We need 20,000 landing feet a year to go under the motors of a 600 g racing quadcopter that comes down on concrete, often on one corner. With the motor axis and the arm's underside as datum, the arm is 5.5 mm thick and has a 7 mm bore with a groove 7.8 mm across and 2 mm wide at half thickness. Three M3 button heads, 5.7 mm across and 1.65 mm high, bear on the arm 8 mm from the axis at 0, 90 and 270 degrees, and must stay reachable and not fall out before a motor is fitted. The motor's circlip needs 5 mm clear in the bore, the arm's pad reaches 11.6 mm from the axis, and the empty frame's battery strap hangs 7.5 mm below the arm.

A foot that is crushed and scraped every week should be tough, soft and quick to change, so this one is moulded in TPU and snaps in without a screw of its own. Its 6.9 mm spigot carries a 7.7 mm barb that opens into the arm's groove. The barb's back slopes at 45 degrees, so it strips from the mould and can be pulled out of the arm. A 5.2 mm bore runs right through for the circlip.

The foot is 8 mm high, which keeps the hanging strap 0.5 mm off the ground. Around it a 2.4 mm plate follows the pad's three lobes and stands 0.75 mm below the screw heads, so concrete meets the plate before the heads. Its holes are 5.2 mm, so they grip the heads until a motor is fitted. A full head is 5.7 mm across, but a standard M3 button head may be as small as 5.4 mm, and in a 5.5 mm hole that one would sit loose by 0.1 mm and could fall out. At 5.2 mm the holes pinch the smallest head by 0.2 mm and the largest by 0.5 mm. The heads in turn stop the skid from turning.

The part in CadQuery (millimetres):

```python
"""Skid."""

import math
import cadquery as cq

ARM_T = 5.5
SKID_H = 8
CORE_DRAFT = 0.7
MOTOR_CIRCLE = 16  # three of the four M3 holes of a 22xx motor base
MOTOR_BORE = 7
BORE_GROOVE_D, BORE_GROOVE_W = 7.8, 2  # halfway up the bore, for the skid's barb
MOTOR_HOLES = [(0, MOTOR_CIRCLE / 2), (MOTOR_CIRCLE / 2, 0), (0, -MOTOR_CIRCLE / 2)]
LOBE_REACH, LOBE_HALF, LOBE_CHAMFER, LOBE_ROOT = 11.6, 3.6, 2.2, 5.7
LOBES = [(LOBE_HALF - LOBE_CHAMFER, -LOBE_REACH), (LOBE_HALF, LOBE_CHAMFER - LOBE_REACH), (LOBE_HALF, -LOBE_ROOT), (LOBE_ROOT, -LOBE_HALF),
         (LOBE_REACH - LOBE_CHAMFER, -LOBE_HALF), (LOBE_REACH, LOBE_CHAMFER - LOBE_HALF)]
SKID_T, SKID_BORE = 2.4, 5.2
SKID_GRIP_D = 5.2  # pinches the motor screws' heads, 5.4 to 5.7 across, which bear on the arm itself
FOOT_D, FOOT_DRAFT, FOOT_R = 9.8, 6, 0.8
SPIGOT_D, SPIGOT_TIP_D, SPIGOT_H, SPIGOT_BARB_D = MOTOR_BORE - 0.1, 6.4, 4.3, BORE_GROOVE_D - 0.1
BARB_LAND = 0.4


def lean(angle):
    return math.tan(math.radians(angle))


def barbed(stem_d, barb_d, tip_d, grip, length):
    """The outline (r, z) of a peg. Its barb has a back of 45 degrees, so that it strips from the mould."""
    back = grip + (barb_d - stem_d) / 2
    return [(stem_d / 2, 0), (stem_d / 2, grip), (barb_d / 2, back), (barb_d / 2, back + BARB_LAND), (tip_d / 2, length), (0, length)]


def core(diameter, top, depth):
    """A drafted mould core that widens downwards from its top."""
    r = diameter / 2
    return cq.Solid.makeCone(r, r + depth * lean(CORE_DRAFT), depth, cq.Vector(0, 0, top), cq.Vector(0, 0, -1))


def skid_pin():
    """The skid's bore, for the motor's circlip."""
    return cq.Workplane(obj=core(SKID_BORE, SPIGOT_H, SPIGOT_H + SKID_H))


lobes = [(-LOBE_HALF, -LOBE_ROOT), (-LOBE_HALF, LOBE_CHAMFER - LOBE_REACH), (LOBE_CHAMFER - LOBE_HALF, -LOBE_REACH), *LOBES]
outline = [(-LOBE_ROOT, -LOBE_HALF + 1), *lobes]
outline += [(x, -y) for x, y in reversed(outline)]

plate = (
    cq.Workplane("XY", origin=(0, 0, -SKID_T))
    .polyline(outline).close()
    .offset2D(-SKID_T * lean(CORE_DRAFT), "intersection")
    .workplane(offset=SKID_T)
    .polyline(outline).close()
    .loft()
)
screw_holes = cq.Workplane("XY").pushPoints(MOTOR_HOLES).eachpoint(lambda loc: core(SKID_GRIP_D, 0, SKID_T).moved(loc))

foot = FOOT_D / 2 - (SKID_H - SKID_T) * lean(FOOT_DRAFT)
section = [(0, -SKID_H), (foot, -SKID_H), (FOOT_D / 2, -SKID_T), (SPIGOT_D / 2, -SKID_T),
           *barbed(SPIGOT_D, SPIGOT_BARB_D, SPIGOT_TIP_D, (ARM_T - BORE_GROOVE_W) / 2, SPIGOT_H)[1:]]
peg = (
    cq.Workplane("XZ")
    .polyline(section).close()
    .revolve(360, (0, 0), (0, 1))
    .faces("<Z").edges().fillet(FOOT_R)
)

result = plate.cut(screw_holes).union(peg).cut(skid_pin())
```
